A pool floor cleaner reverses one wheel by swinging that wheel's pinion sideways while it turns. This shaft carries the pinion and brings it its torque.

Positions are x from the middle plane. The shaft turns in a swinging arm's plastic tube, 6.25 mm bore, from −44 to −89.5, and must be held endways there with about 0.2 mm of play at each end. Outboard sits the pinion, with a 4.45 mm hexagon bore from −89.7 to −99.5. At the other end a joint piece has the same bore from 10.5 to 24.7.

The shaft is pushed into the tube from outside with its pinion already on, and then enters the joint piece. Nothing can be added beyond x = −103. Largest torque 0.11 N m, 113 rpm, in chlorinated water with water as lubricant. 150,000 a year.

I turn this from 6 mm ground stainless 316 bar, cut its grooves on the same lathe and mill the hexagons; the steel stands the chlorinated water and runs well in a plastic tube. Heading would hardly leave square shoulders on so long a shaft, and rolled grooves would throw up edges that can catch in the tube, which clears the shaft by only 0.125 mm a side.

The running part is 6 mm round from x = −89.7 to 10.5. Beyond those shoulders the shaft becomes a hexagon 4.5 mm across flats, a 0.05 mm press in both neighbours. Its corners measure 5.2 mm, so the inner end passes through the 6.25 mm tube during assembly.

Strength is no issue: even a 4.5 mm round would see only 110 / 17.9 = 6 MPa in torsion.

The pinion seats against its shoulder and is kept by a clip in a 3.2 mm groove on a short 4 mm round tip, which ends at −101.5. A second clip, in a 5 mm groove beside the tube's inner end, goes on after the shaft is through. Pinion and clip then hold the shaft endways, with 0.2 mm of play at each end.

The part in CadQuery (millimetres):

```python
"""Steering shaft. Its axis is z here, which is the brief's x, with z = 0 on the middle plane."""

import math
import cadquery as cq

LEAD_IN = 0.3
SHAFT_D = 6
HEX_AF = 4.5
TIP_D = 4
TIP_LENGTH = 2
PINION_X, PINION_FACE, PINION_HUB = 92.5, 7, 2.8
BALL_X = 21.5
BALL_NECK = 11
ARM_TUBE = (-44, -89.5)


def turned(*points):
    """A polygon of (radius, z), revolved about z."""
    return cq.Workplane("XZ").polyline(points).close().revolve(360, (0, 0), (0, 1))


PINION_END, PINION_GROOVE = PINION_X + PINION_FACE, (3.2, 0.65)  # for a DIN 6799 clip
STEERING_SHAFT = (-PINION_END - TIP_LENGTH, BALL_X + 3)
STEERING_ROUND = (PINION_HUB - PINION_X, BALL_X - BALL_NECK)
CLIP_X, CLIP_GROOVE = ARM_TUBE[0] + 0.2, (5, 0.75)


def pinion_shaft_profile(ends, shoulders):
    """Radius and z along a pinion's shaft before its hexagons are formed. The end that carries the pinion has a round tip for the clip."""
    r, corner, tip = SHAFT_D / 2, round(HEX_AF / math.sqrt(3) + 0.02, 2), TIP_D / 2
    halves = []
    for end, shoulder in zip(ends, shoulders):
        way = math.copysign(1, shoulder - end)
        if abs(end) > PINION_END:
            nose = [(tip - LEAD_IN, 0), (tip, LEAD_IN), (tip, TIP_LENGTH + 0.4), (corner, TIP_LENGTH + 1)]
        else:
            nose = [(tip, 0), (corner, 0.6)]
        halves.append([(0, end), *((radius, end + way * z) for radius, z in nose), (corner, shoulder), (r, shoulder)])
    return halves[0] + halves[1][::-1]


def pinion_shaft(ends, shoulders, *grooves):
    """Round between its shoulders; the hexagons beyond them pass through the bearings. A groove is its z, floor diameter and width."""
    hexagon = (
        cq.Workplane("XY", origin=(0, 0, ends[0]))
        .polygon(6, 2 * HEX_AF / math.sqrt(3))
        .extrude(ends[1] - ends[0])
    )
    rod = (
        cq.Workplane("XY", origin=(0, 0, shoulders[0]))
        .circle(SHAFT_D / 2)
        .extrude(shoulders[1] - shoulders[0])
    )
    bar = hexagon.union(rod).intersect(turned(*pinion_shaft_profile(ends, shoulders)))
    for z, floor, width in grooves:
        bar = bar.cut(turned((floor / 2, z), (SHAFT_D, z), (SHAFT_D, z + width), (floor / 2, z + width)))
    return bar


STEERING_GROOVES = [(-PINION_END - PINION_GROOVE[1], *PINION_GROOVE), (CLIP_X, *CLIP_GROOVE)]

result = pinion_shaft(STEERING_SHAFT, STEERING_ROUND, *STEERING_GROOVES)
```
